Every carriage needs something at each end that hits the stops, and it should also keep fingers out of the slit that the carriage runs over. One piece for all three axes, 240 a year.

Looking along the beam, u from its middle, v up from the guide seats: the carriage plate's end face spans v = 36 to 60, with M6 threads at (±120, 48). The buffers are 17 wide and 26 high, centred on (±127, 16), in grooves from u = 117 to 136.5. Covers and their screws reach up to v = 27. The slit is open from u = 0 to 50, but rack teeth start at u = 43. On one axis the stop is a shock absorber with a 20 mm button at (25, 30).

A stalled drive pushes 3.5 kN into the two buffers. The absorber gives 4.8 kN on average.

All the contacts lie in one plane, so a flat plate can reach them: 9.53 mm S355, laser-cut and zinc plated.

A bar from v = 30 to 58 bolts to the end face and passes over the covers. Two legs, 16 mm wide, reach down into the grooves to v = 7, with 2 mm to the inner wall and 1.5 mm to the guide. Each takes 1.75 kN, 12 mm below the bar: 21 Nm on 16 x 9.53² / 6 = 242 mm³, or 87 MPa. Even one leg alone would stay at half of yield.

A tongue from u = 3 to 40 hangs into the slit down to v = -15. It stays 3 mm clear of the cover and of the rack teeth, so no finger gets past it down into the slit. The absorber's button lands where tongue and bar meet, just under the edge of the carriage plate that backs it.

CAD program (FreeCAD, mm):

```python
"""Striker."""

import FreeCAD as App
import Part
from FreeCAD import Vector

GROOVE_U = 127
BLOCK_V = 36
STRIKER_T, STRIKER_V, STRIKER_HOLES, LEG_W, TONGUE_U, TONGUE_V = 9.53, (7, 30, 58), 240, 16, (3, 40), -15
PLATE_T = 24
CLEAR = {3: 3.4, 4: 4.5, 5: 5.5, 6: 6.6, 8: 9, 10: 11}


def row(count, pitch, first=None):
    """Places at an even pitch, centred on 0 unless the first is given."""
    first = -(count - 1) * pitch / 2 if first is None else first
    return [first + k * pitch for k in range(count)]


def mirrored(points):
    """A symmetric outline from its right half."""
    return [*points, *[(-u, v) for u, v in reversed(points)]]


def make_striker():
    """Its two legs reach into the grooves and meet the buffers; its tongue fills the slit, and keeps fingers from under the carriage."""
    foot, under, top = STRIKER_V
    inner, outer = GROOVE_U - LEG_W / 2, GROOVE_U + LEG_W / 2
    points = [Vector(u, v, 0) for u, v in mirrored([(inner, under), (inner, foot), (outer, foot), (outer, top)])]
    body = Part.Face(Part.makePolygon([*points, points[0]])).extrude(Vector(0, 0, STRIKER_T))
    tongue = Part.makeBox(TONGUE_U[1] - TONGUE_U[0], under - TONGUE_V, STRIKER_T, Vector(TONGUE_U[0], TONGUE_V, 0))
    part = body.fuse(tongue).removeSplitter()
    upright = [e for e in part.Edges if abs(e.CenterOfMass.z - STRIKER_T / 2) < 0.01]
    part = part.makeFillet(3, upright)
    holes = [
        Part.makeCylinder(CLEAR[6] / 2, STRIKER_T + 2, Vector(u, BLOCK_V + PLATE_T / 2, -1))
        for u in row(2, STRIKER_HOLES)
    ]
    return part.cut(holes)


result = make_striker()
Part.show(result)
```
